The housing encloses the motor of a prosthetic ankle's linear actuator and ties the actuator to its upper rod end. z runs up the axis from the lower rod end.

- It stands on a 51 mm collar at z = 254.5, with six M2.5 screws on 46 mm, the first 30 degrees from x. Steel half rings, 41.2 mm inside, press its flange down.
- Inside: motor, 35.8 mm, to z = 279; brake, 32 mm, to 293; a 3 mm shaft with a 6 mm magnet to 306.5.
- An encoder board, 23 × 26 mm, has its upper face at z = 311 and screws at (8, 9.5) and (-8, -9.5), driven from below.
- The rod end's M6 stud reaches down to z = 313, into a steel nut bar 10 × 26 × 5 mm. A 12 mm washer and a jam nut lock it from above and take the push. The housing itself may not stand above z = 328.
- The motor's and the brake's leads, with plugs up to 6 × 17 mm, rise at +x or -x, and a 2.2 mm lead runs up the outside, at 120 or 60 degrees from x, depending on the leg's side.
- Pull or push: 1,200 N, 1,800 N when braked.
- Ten a year.

Pockets, slots, clips and an open bridge in one body suit powder printing in PA12.

The can is 41 mm outside and 36.2 mm inside, so the motor centres it. Its wall, 291 mm², sees 1,800 / 291 = 6 MPa. A 2.5 mm flange lies under the steel half rings, which press along its root.

Above the can a bridge stands on two posts, each 7 × 21 mm, again at 6 MPa before bending. The nut bar sits in a pocket under the bridge with 6 mm of plastic above it. It is nearly as long as the 27 mm gap between the posts, so its pull goes almost straight into them. A push comes down through the jam nut's washer onto the middle of the bridge and bends it: 900 N × 10.5 mm = 9,450 N mm, on 236 mm³ at the pocket and the stud's hole, is 40 MPa if the posts give the ends no hold. PA12 breaks at about 48 MPa, so the braked push leaves only a fifth in hand: push one housing until it breaks before the others are printed. Pointed gussets lead the posts into the can.

The encoder hangs from two short bosses, and 5 mm holes in the end wall let a driver reach its screws. Slots in the end wall pass the plugs, and a groove beside the brake takes the motor's lead. Of two clips for the outside lead, one is used on each side of the leg.

The part in CadQuery (millimetres):

```python
"""Motor housing."""

import cadquery as cq

SIDES = (-1, 1)  # the two signs, for features on both sides of the axis
FIT = 0.2  # play round the motor, the nut bar and the stud
BOND = 0.1  # room round the outside lead in its clips
CLEAR = {2.5: 2.9, 3: 3.4, 4: 4.5, 5: 5.5, 6: 6.6}  # clearance holes
NUT_BAR = (10, 26, 5)
TOP_EYE = dict(bore=6, ball=12.7, wide=9, head=20, ring=6.75, reach=30.5)  # ISO 12240-4, its stud cut from 36
FLANGE_D = 51
HOUSING_Z = 254.5
HOUSING_FLANGE = 257
FLANGE_PCD = 46
FLANGE_SCREWS = 6
HOUSING_D, HOUSING_TOP, BRIDGE_UNDER, BRIDGE_TOP, BRIDGE_W, POST_T, GUSSET = 41, 296.5, 313, 324, 21, 7, 14
MOTOR_FACE = 216.5
MOTOR_D = 36
GEARBOX_L = 26.5
CAN_L = 36
BRAKE_D, BRAKE_L = 32, 14
ENCODER_Z = 311
ENCODER_SCREWS = [(s * 8, s * 9.5) for s in SIDES]
LEAD_SLOT, LEAD_GROOVE = (9.5, 15.7, 8.6), (19, 2)  # in the housing, for the motor's and the brake's leads with their plugs
LIMIT_LEAD = 2.2
CLIP_TURN, CLIP_Z, CLIP_AT = 30, (268, 276), 22.2  # the housing's clips for the limit lead


def level(z):
    return cq.Workplane("XY", origin=(0, 0, z))


BRAKE_Z = MOTOR_FACE + GEARBOX_L + CAN_L
MOTOR_REAR = BRAKE_Z + BRAKE_L

r, lid = HOUSING_D / 2, MOTOR_REAR + 0.5
housing = (
    level(HOUSING_Z).circle(FLANGE_D / 2).extrude(HOUSING_FLANGE - HOUSING_Z)
    .union(level(HOUSING_Z).circle(r).extrude(HOUSING_TOP - HOUSING_Z))
)

# the bridge; each post stands on two pointed gussets
face, inner, tips = r + 0.1, r - POST_T, HOUSING_TOP - GUSSET
arch = [(r - 1.5, tips), (face, HOUSING_TOP - 1), (face, BRIDGE_TOP)]
bridge = (
    cq.Workplane("YZ")
    .polyline([*arch, *((-y, z) for y, z in reversed(arch))]).close()
    .extrude(BRIDGE_W / 2, both=True)
)
between_gussets = (
    cq.Workplane("XZ")
    .polyline([(-BRIDGE_W / 2, tips), (BRIDGE_W / 2, tips), (2, HOUSING_TOP - 1), (-2, HOUSING_TOP - 1)]).close()
    .extrude(face, both=True)
)
opening = level(HOUSING_TOP).rect(2 * r, 2 * inner).extrude(BRIDGE_UNDER - HOUSING_TOP)
housing = housing.union(bridge.cut(between_gussets)).cut(opening)

clip_h = CLIP_Z[1] - CLIP_Z[0]
clip_plane = cq.Workplane("XY", origin=(CLIP_AT, 0, CLIP_Z[0]))
clip = (
    clip_plane.rect(4.6, LIMIT_LEAD + 2.6).extrude(clip_h)
    .cut(clip_plane.circle(LIMIT_LEAD / 2 + BOND).extrude(clip_h))
    .cut(clip_plane.center(1.5, 0).rect(3, LIMIT_LEAD - 0.5).extrude(clip_h))
)
for s in SIDES:
    housing = housing.union(clip.rotate((0, 0, 0), (0, 0, 1), 90 + s * CLIP_TURN))

# the motor is its pilot
housing = housing.cut(level(HOUSING_Z).circle((MOTOR_D + FIT) / 2).extrude(BRAKE_Z + 0.5 - HOUSING_Z))
housing = housing.faces("<Z").edges(cq.selectors.RadiusNthSelector(0)).chamfer(0.4)

housing = (
    housing
    .cut(level(lid).circle((BRAKE_D + 1) / 2).extrude(-BRAKE_L))
    .cut(
        level(HOUSING_Z).polarArray(FLANGE_PCD / 2, 30, 360, FLANGE_SCREWS)
        .circle(CLEAR[2.5] / 2).extrude(HOUSING_FLANGE - HOUSING_Z)
    )
    .cut(level(HOUSING_TOP).circle(4).extrude(-4))
    .cut(level(HOUSING_TOP).pushPoints(ENCODER_SCREWS).circle(2.5).extrude(-4))  # for a driver to the encoder's screws
)
for s in SIDES:
    for end, half_width in (LEAD_SLOT[1:], LEAD_GROOVE):
        housing = housing.cut(
            level(BRAKE_Z).center(s * (LEAD_SLOT[0] + end) / 2, 0)
            .rect(end - LEAD_SLOT[0], 2 * half_width).extrude(HOUSING_TOP - BRAKE_Z)
        )

housing = (
    housing
    .union(level(ENCODER_Z).pushPoints(ENCODER_SCREWS).circle(2.4).extrude(BRIDGE_UNDER - ENCODER_Z))
    .cut(level(ENCODER_Z).pushPoints(ENCODER_SCREWS).circle(0.85).extrude(7))
    .cut(level(BRIDGE_UNDER).rect(NUT_BAR[0] + FIT, NUT_BAR[1] + FIT).extrude(NUT_BAR[2]))  # seat of the upper eye's nut
    .cut(level(BRIDGE_UNDER).circle((TOP_EYE["bore"] + FIT) / 2).extrude(BRIDGE_TOP - BRIDGE_UNDER))
)

result = housing
```
